Between a small petrol engine's clutch and a worm reducer sits a 4:1 spur stage. This is its driving gear.

- Mate: 72 teeth, module 0.8, 20° pressure angle, 8 wide, hardened; centres 36 apart.
- Shaft: 5.98 diameter with a 2 x 2 x 8 parallel key, standing 0.8 out of it. The gear has 10 of length between the shaft's shoulder and a circlip.
- The mate's teeth lie from 1 to 9 below that shoulder.
- Speed up to 10,000 rpm.
- Torque 1.0 N m at full load, 1.3 N m when the drive jams.
- Packed in grease, in a closed case.
- The engine is lowered with the gear already on its shaft, so the teeth must find their mesh unseen.
- 150 a year.

A 4:1 ratio against 72 teeth fixes 18 teeth, with 16 mm over the tips. In a jam the tooth force is 1.3 / 0.0072 = 181 N, and the root stress 181 / (8 × 0.8 × 0.31) = 91 MPa. Strength is easy; wear at 10,000 rpm decides the material. The gear is 16MnCr5, turned, broached and hobbed, then case-hardened, with the bore ground last to take out the distortion.

It fills the 10 mm seat and so overlaps its mate by 1 mm at each end. Small errors in height then don't narrow the contact.

Room round the bore is tight. The keyway goes only 1 mm deep and lies under a tooth, which leaves about 2 mm of metal to the nearest root. The tips are chamfered by 0.5 at the lower end, the one that enters the mesh first, and the bore has a lead-in at the upper end for the shaft. The chamfer helps only if the gear comes down a little too close to its mate. It doesn't turn a tooth into a gap: the tooth ends are flat and mostly land on the mate's. So the engine's weight is held by hand and the reducer's output rocked to and fro until the gear drops in; the screws mustn't pull it down.

The part in build123d (millimetres):

```python
"""Stage pinion. Its lower end, at the circlip, is on z = 0; the shaft's shoulder is at z = 10."""

import functools
import math
from build123d import *

STAGE_MODULE = 0.8
PINION_TEETH = 18
STAGE_BACKLASH = 0.06
TOOTH_LEAD = 0.5
PINION_W = 10
PINION_BORE = 6
PINION_KEY_W = 2
PINION_KEYWAY_TO = 4
PRESSURE_ANGLE = 20


def polar(radius, angle):
    return radius * math.cos(math.radians(angle)), radius * math.sin(math.radians(angle))


def turned(profile):
    """Revolves a profile of (radius, z) about z."""
    with BuildPart() as body:
        with BuildSketch(Plane.XZ):
            Polygon(*profile, align=None)
        revolve(axis=Axis.Z)
    return body.part


def keyway(width, reach, z0, z1):
    return Solid.make_box(reach, width, z1 - z0, Plane(origin=(0, -width / 2, z0)))


@functools.cache
def gear_outline(module, teeth, backlash):
    """Involute teeth with rounded roots, one of them on +x."""
    pitch, angle = module * teeth / 2, math.radians(PRESSURE_ANGLE)
    base, root, tip, step = pitch * math.cos(angle), pitch - 1.25 * module, pitch + module, 360 / teeth
    involute = lambda a: math.tan(a) - a
    half = lambda r: math.degrees((math.pi * module / 2 - backlash) / (2 * pitch) + involute(angle) - involute(math.acos(base / r)))
    form = max(base, pitch - 0.85 * module)
    radii = [form + (tip - form) * k / 4 for k in range(5)]
    with BuildSketch() as outline:
        with BuildLine():
            for k in range(teeth):
                a = k * step
                rise, fall = [polar(r, a - half(r)) for r in radii], [polar(r, a + half(r)) for r in radii[::-1]]
                Spline(*rise)
                ThreePointArc(rise[-1], polar(tip, a), fall[0])
                Spline(*fall)
                Spline(*[polar(root + (form - root) * up, a + step / 2 + (step / 2 - half(form)) * across) for across, up in ((-1, 1), (-0.66, 0.2), (0, 0), (0.66, 0.2), (1, 1))])
        make_face()
    return outline.sketch


def pinion_blank():
    """Tips and bore, each from the end that slides into mesh, and onto the shaft, first."""
    tip, bore = STAGE_MODULE * (PINION_TEETH + 2) / 2, PINION_BORE / 2
    return [(tip - TOOTH_LEAD, 0), (tip, TOOTH_LEAD), (tip, PINION_W)], [(bore + 0.3, PINION_W), (bore, PINION_W - 0.3), (bore, 0)]


tips, bore = pinion_blank()
with BuildPart() as pinion:
    extrude(gear_outline(STAGE_MODULE, PINION_TEETH, STAGE_BACKLASH), amount=PINION_W)
    add(turned([tips[0], (tips[1][0] + TOOTH_LEAD, 0), (tips[1][0] + TOOTH_LEAD, 2 * TOOTH_LEAD)]), mode=Mode.SUBTRACT)
    add(turned([(0, PINION_W), *bore, (0, 0)]), mode=Mode.SUBTRACT)
    add(keyway(PINION_KEY_W, PINION_KEYWAY_TO, 0, PINION_W), mode=Mode.SUBTRACT)

result = pinion.part
```
